This piece bolts a small servo motor to its machine and carries the front bearing and shaft seal. Datum: mounting face z = 0, z rearward, angles from x towards y.

- Machine: 60 mm square face; pilot 50 h7 to z = -3; four 5.5 mm holes on a 70 mm circle, at 45°.
- Shaft seal: 30 mm outside, z = -2.7 to 1.3.
- Bearing: 35 mm outside, z = 3 to 13, held both ways; behind it a 35 x 1.5 circlip with a 15° bevel.
- Motor housing: front face z = 7.5, bore 53 mm, 4 mm deep, O-ring in its mouth.
- Four M3 screws from the rear, 62 mm circle, at 59° and every 90°, reaching 4 mm past that face. A 2 mm dowel, same circle, 121°, 3.5 mm deep.
- Windings start at z = 16.1.
- Loads: 309 N radial and 70 N axial at the bearing; 3.81 N m.
- Wet surroundings, 96 °C. 20,000 a year.

Three round fits have to share one axis: pilot, bearing seat and housing spigot. The rest is a plate with a hub. At 20,000 a year a die pays, so it is die-cast in A380 and only the fits, faces and holes are machined. Paint covers the rest.

The plate is 7.5 mm thick. The M3 threads are 5.3 mm deep and blind. The bearing hub reaches back to 15.8 mm, just short of the windings. About 1.9 mm of wall remains outside the circlip's groove. The groove's rear flank has the clip's 15° bevel, so the clip wedges the bearing against its front shoulder and takes up play.

A ring-shaped trough behind and three pockets 2.5 mm deep in the pilot take out metal where hub, pilot and plate meet, which would otherwise be a thick lump in the casting. The spigot is 52.96 mm across, 0.02 mm a side free in the housing.

The part in CadQuery (millimetres):

```python
"""Front flange."""

import cadquery as cq
from math import asin, cos, degrees, radians, sin, tan

half = 30
housing_at = 7.5
screw_pcr, tie_angle, cover_screw_angle = 31, 149, 121  # radius of the screws' circle; angle of the first screw; angle of the dowel
dowel_d = 2
dowel_hole_l = 3.5
chip_room = 0.6
stock, lead_in, play = 0.4, 0.4, 0.02  # machining stock on castings; chamfer of seats; a spigot's clearance a side
flange_corner_r, flange_draft = 5, 2
edge_break = 0.3  # on the rim and the mounting holes, front and rear
pilot_r, pilot_l, mount_pcr, mount_d = 25, 3, 35, 5.5
pocket_r0, pocket_r1, pocket_depth, rib_w, rib_angle = 17.2, 21.4, 2.5, 2.2, 90
seal_r = 15
seal_l = 4
seal_land_r = 14.3
seal_at = 0.3 - pilot_l
front_bearing, front_bearing_at = (17, 35, 10), 3  # 6003
bore_clip_at = front_bearing_at + front_bearing[2]
bore_clip_t = 1.5
bore_clip_bevel = 15
bore_groove_r, bore_groove_at = 18.9, bore_clip_at - 0.2  # room for the clip to take up the play
flange_hub_r, flange_hub_at, trough_r, trough_at = 20.7, 15.8, 24.2, 4.5
front_spigot_r, spigot_l = 26.5, 3
tie_thread_l = 5.3


def slope(angle):
    return tan(radians(angle))


def polar(r, angle):
    return r * cos(radians(angle)), r * sin(radians(angle))


def circle_of(r, count, first=0):
    return [polar(r, first + 360 * k / count) for k in range(count)]


tie_holes = circle_of(screw_pcr, 4, tie_angle)
dowel_hole = polar(screw_pcr, cover_screw_angle)
mount_holes = circle_of(mount_pcr, 4, 45)


def turned(corners):
    """A solid turned about the axis, from corners (radius, z) of half its section."""
    return cq.Workplane("XZ").polyline(corners).close().revolve(360, (0, 0, 0), (0, 1, 0))


def tapped(d, pitch, depth):
    """A blind thread that goes down from z = 0, over its core hole."""
    core_r, core_l = (d - pitch) / 2, depth + 1.6 * pitch
    return turned([(0, 0), (d / 2, 0), (d / 2, -depth), (core_r, -depth), (core_r, -core_l), (0, -core_l - core_r * slope(20))])


def dowel_seat():
    """A reamed blind hole that goes down from z = 0."""
    r, end = dowel_d / 2, -dowel_hole_l - chip_room
    return turned([(0, 0), (r, 0), (r, -dowel_hole_l), (r - 0.075, -dowel_hole_l), (r - 0.075, end), (0, end)])


def bevel_at(r):
    """The rear flank of the circlip's groove, on which the clip's bevel bears."""
    return r, bore_clip_at + bore_clip_t - (r - front_bearing[1] / 2) * slope(bore_clip_bevel)


# square plate, drafted towards the front from the parting plane
parting = housing_at + stock
rear_inset = stock * slope(flange_draft)
plate = (
    cq.Workplane("XY")
    .sketch()
    .rect(2 * (half - rear_inset), 2 * (half - rear_inset))
    .vertices()
    .fillet(flange_corner_r - rear_inset)
    .finalize()
    .extrude(housing_at, taper=flange_draft)
    .rotate((0, 0, housing_at / 2), (1, 0, housing_at / 2), 180)
    .cut(cq.Workplane("XY").pushPoints(mount_holes).circle(mount_d / 2).extrude(housing_at))
    .faces("|Z")
    .edges()
    .chamfer(edge_break)
)

# pilot, spigot and bearing hub
spigot_r, spigot_end = front_spigot_r - play, housing_at + spigot_l
core = turned([
    (0, -pilot_l),
    (pilot_r - 0.3, -pilot_l),
    (pilot_r, -pilot_l + 0.3),
    (pilot_r, housing_at),
    (spigot_r, housing_at),
    (spigot_r, spigot_end - lead_in),
    (spigot_r - lead_in, spigot_end),
    (trough_r + 0.4, spigot_end),
    (trough_r, parting),
    (flange_hub_r + 0.4, parting),
    (flange_hub_r, flange_hub_at),
    (0, flange_hub_at),
])
trough = (
    turned([(trough_r, parting), (trough_r - 0.25, trough_at), (flange_hub_r + 0.65, trough_at), (flange_hub_r + 0.4, parting)])
    .faces("<Z")
    .edges()
    .fillet(1)
)

# seats of the seal and the bearing, with the circlip's groove
bearing_r = front_bearing[1] / 2
bore = turned([
    (0, -pilot_l),
    (seal_r + lead_in, -pilot_l),
    (seal_r, -pilot_l + lead_in),
    (seal_r, seal_at + seal_l),
    (seal_land_r, seal_at + seal_l),
    (seal_land_r, front_bearing_at),
    (bearing_r, front_bearing_at),
    (bearing_r, bore_groove_at),
    (bore_groove_r, bore_groove_at),
    bevel_at(bore_groove_r),
    bevel_at(bearing_r),
    (bearing_r, flange_hub_at - lead_in),
    (bearing_r + lead_in, flange_hub_at),
    (0, flange_hub_at),
])

part = plate.union(core).cut(trough).cut(bore)

# three pockets in the pilot
a0 = 60 - degrees(asin(rib_w / 2 / pocket_r0))
a1 = 60 - degrees(asin(rib_w / 2 / pocket_r1))
pocket_outline = (
    cq.Sketch()
    .arc(polar(pocket_r1, -a1), (pocket_r1, 0.0), polar(pocket_r1, a1))
    .segment(polar(pocket_r1, a1), polar(pocket_r0, a0))
    .arc(polar(pocket_r0, a0), (pocket_r0, 0.0), polar(pocket_r0, -a0))
    .segment(polar(pocket_r0, -a0), polar(pocket_r1, -a1))
    .assemble()
    .vertices()
    .fillet(1)
)
pocket = (
    cq.Workplane("XY", origin=(0, 0, -pilot_l))
    .placeSketch(pocket_outline)
    .extrude(pocket_depth, taper=6)
    .faces(">Z")
    .edges()
    .fillet(0.6)
)
for k in range(3):
    part = part.cut(pocket.rotate((0, 0, 0), (0, 0, 1), rib_angle + 60 + 120 * k))

tie_hole = tapped(3, 0.5, tie_thread_l)
for x, y in tie_holes:
    part = part.cut(tie_hole.translate((x, y, housing_at)))
part = part.cut(dowel_seat().translate((*dowel_hole, housing_at)))

result = part
```
